The whole load of a small crane, 200 kg and 250 kg in the proof test, hangs on this piece, and the mason turns the load about it by hand.

From the bottom up: a thrust ball bearing 15 x 28 x 9 mm rests on the stem. On the bearing sits the load's housing, with a 9 mm roof and a 15.1 mm bore. Above it comes a fork piece with an M12 thread, 22 mm deep, which hangs from the crane. Below the bearing, the housing's 28.2 mm pocket is 7 mm deep.

An M5 set screw enters the fork piece from the side, 6 mm above its lower face, and must stop the stem from unscrewing. Dusty, wet sites. Annual quantity: 60.

This single piece has no backup, so it is turned from 42CrMo4 and kept lightly stressed. The smallest section is the 9.6 mm neck: 2,453 N at proof load on 72 mm2 is 34 MPa.

A head of 26 mm, 6 mm thick, carries the bearing and stays inside the 7 mm pocket. The shank is 14.96 mm, a sliding fit in the bearing. It is 18.5 mm long, while bearing and roof take 18 mm, so the fork piece tightens on the shoulder and leaves 0.5 mm for free turning.

The neck is 9 mm long, between shoulder and thread. The set screw stands in it, and the thread above cannot pass. The M12 thread is 12 mm long. The pocket leaves no room for a wrench round the head, so two 3 mm holes in the head take a pin wrench.

The model, in build123d:

```python
"""Swivel stem."""

from build123d import *

CLEVIS_Z = 74.5
HUB_Z = (49, 74)
HUB_ROOF = 9
THRUST_ID = 15
THRUST_H = 9
STEM_HEAD, STEM_HEAD_H, STEM_THREAD, STEM_THREAD_L, STEM_NECK_L = 26, 6, 12, 21, 9


def grid_of(across, along, centre=(0, 0)):
    return [(centre[0] + i * across / 2, centre[1] + j * along / 2) for i in ((-1, 1) if across else (0,)) for j in ((-1, 1) if along else (0,))]


def outline(corners):
    """The face through corners (x, y) or (x, y, radius)."""
    with BuildSketch() as sketch:
        Polygon(*[c[:2] for c in corners], align=None)
        for corner in corners:
            if len(corner) > 2:
                fillet(sketch.vertices().sort_by_distance((*corner[:2], 0))[0], corner[2])
    return sketch.sketch


def turned(section):
    """A half section (radius, z), revolved about Z."""
    with BuildPart() as part:
        with BuildSketch(Plane.XZ):
            add(outline(section))
        revolve(axis=Axis.Z)
    return part.part


def drilled(d, depth):
    """What a drill takes away, from z = 0 down to its full diameter's depth."""
    return turned([(0, 0), (d / 2, 0), (d / 2, -depth), (0, -depth - 0.3 * d)])


THRUST_Z = HUB_Z[1] - HUB_ROOF - THRUST_H
STEM_SHANK, STEM_R, STEM_NECK = CLEVIS_Z - THRUST_Z, (THRUST_ID - 0.04) / 2, STEM_THREAD / 2 - 1.2
STEM_SECTION = [
    (0, -STEM_HEAD_H), (STEM_HEAD / 2 - 1, -STEM_HEAD_H), (STEM_HEAD / 2, 1 - STEM_HEAD_H), (STEM_HEAD / 2, 0), (STEM_R, 0), (STEM_R, STEM_SHANK),
    (STEM_NECK, STEM_SHANK), (STEM_NECK, STEM_SHANK + STEM_NECK_L), (STEM_THREAD / 2, STEM_SHANK + STEM_NECK_L),
    (STEM_THREAD / 2, STEM_SHANK + STEM_THREAD_L - 1.2), (STEM_NECK, STEM_SHANK + STEM_THREAD_L), (0, STEM_SHANK + STEM_THREAD_L),
]
STEM_WRENCH, STEM_WRENCH_HOLE = grid_of(18, 0), 3

with BuildPart() as part:
    add(turned(STEM_SECTION))
    with Locations(*[Pos(x, y, -STEM_HEAD_H) * Rot(180, 0, 0) for x, y in STEM_WRENCH]):
        add(drilled(STEM_WRENCH_HOLE, STEM_HEAD_H / 2), mode=Mode.SUBTRACT)

result = part.part
```
